Design the bracket that carries one of two pivots for a robot's brush head.

- It stands on the hull's flat front wall, which has four M5 threads in a rectangle 34 mm wide and 24 mm high.
- The pivot axis is horizontal, parallel to the wall, 41 mm in front of it and level with the middle of the threads.
- A plain plastic bush, 14 mm outside and 12 mm long including a flange 20 mm across and 1 mm thick, is pressed in from one side. A 12 mm pin turns in it.
- The head's own bracket swings beside that flange.
- Worst load: 750 N in any horizontal direction, if the head jams and one bracket takes the whole push. The head's weight adds about 175 N vertically.
- Wet, outdoors, with knocks.
- 600 needed each year.

The sideways push decides the shape. At the root of the tongue, 33 mm from the pivot, 750 N makes 25 N m. A tongue 12 mm thick and 24 mm high has a section modulus of 576 mm³, so the stress is 43 MPa. Aluminium 6061-T6 carries that easily, and 12 mm also takes the 11 mm of bush behind its flange.

I mill tongue and base from one block, which avoids a weld at the most loaded corner. The base is 50 x 40 x 8 mm. Its screw heads sit almost 7 mm clear of the tongue, so a hex key goes straight in. The same push loads two of the screws by about 750 × 41 / 34 / 2 = 450 N each, which is little for M5.

The tongue's end is round, 12 mm in radius about the pivot, leaving 5 mm of metal round the bush. Both edges of the bore have a 0.5 mm chamfer to start the bush. Black powder coating protects the surface. The bore is masked for it: a layer of 0.08 mm would narrow the bore by 0.16 mm and squeeze the bush onto its pin.

The model, in FreeCAD:

```python
"""Hull lug. z = 0 is the base's back, on the wall; z points forward, y up, and the pin runs along x."""

import FreeCAD as App
import Part
from FreeCAD import Vector

CLEAR = {3: 3.4, 4: 4.5, 5: 5.5, 6: 6.6}  # clearance holes for metric screws, by thread size
LEAD = 0.5
HULL_L = 630
END_Y = HULL_L / 2
PIVOT_Y = 356
LUG_T = 12
LUG_R = 12
LUG_BASE_T = 8
LUG_BASE_H = 40
HULL_LUG_BASE = 50
HULL_LUG_SCREWS = (34, 24)
BUSH_D = 14
X = Vector(1, 0, 0)
SIDES = (1, -1)  # right, left


def grid(wide, long):
    return [(a * wide / 2, b * long / 2) for a in (1, -1) for b in (1, -1)]


wide = HULL_LUG_BASE
screws = HULL_LUG_SCREWS
reach = PIVOT_Y - END_Y
bore = BUSH_D

x0 = -LUG_T / 2
low_left = Vector(x0, -LUG_R, 0)
low_right = Vector(x0, LUG_R, 0)
high_right = Vector(x0, LUG_R, reach)
high_left = Vector(x0, -LUG_R, reach)
profile = Part.Wire([
    Part.LineSegment(low_left, low_right).toShape(),
    Part.LineSegment(low_right, high_right).toShape(),
    Part.Arc(high_right, Vector(x0, 0, reach + LUG_R), high_left).toShape(),
    Part.LineSegment(high_left, low_left).toShape(),
])
piece = Part.Face(profile).extrude(X * LUG_T)

piece = piece.cut(Part.makeCylinder(bore / 2, LUG_T, Vector(x0, 0, reach), X))
for s in SIDES:
    piece = piece.cut(Part.makeCone(bore / 2 + LEAD, bore / 2, LEAD, Vector(s * LUG_T / 2, 0, reach), X * -s))

base = Part.makeBox(wide, LUG_BASE_H, LUG_BASE_T, Vector(-wide / 2, -LUG_BASE_H / 2, 0))
piece = piece.fuse(base).removeSplitter()
for x, y in grid(*screws):
    piece = piece.cut(Part.makeCylinder(CLEAR[5] / 2, LUG_BASE_T + 2, Vector(x, y, -1)))

result = piece
Part.show(result)
```
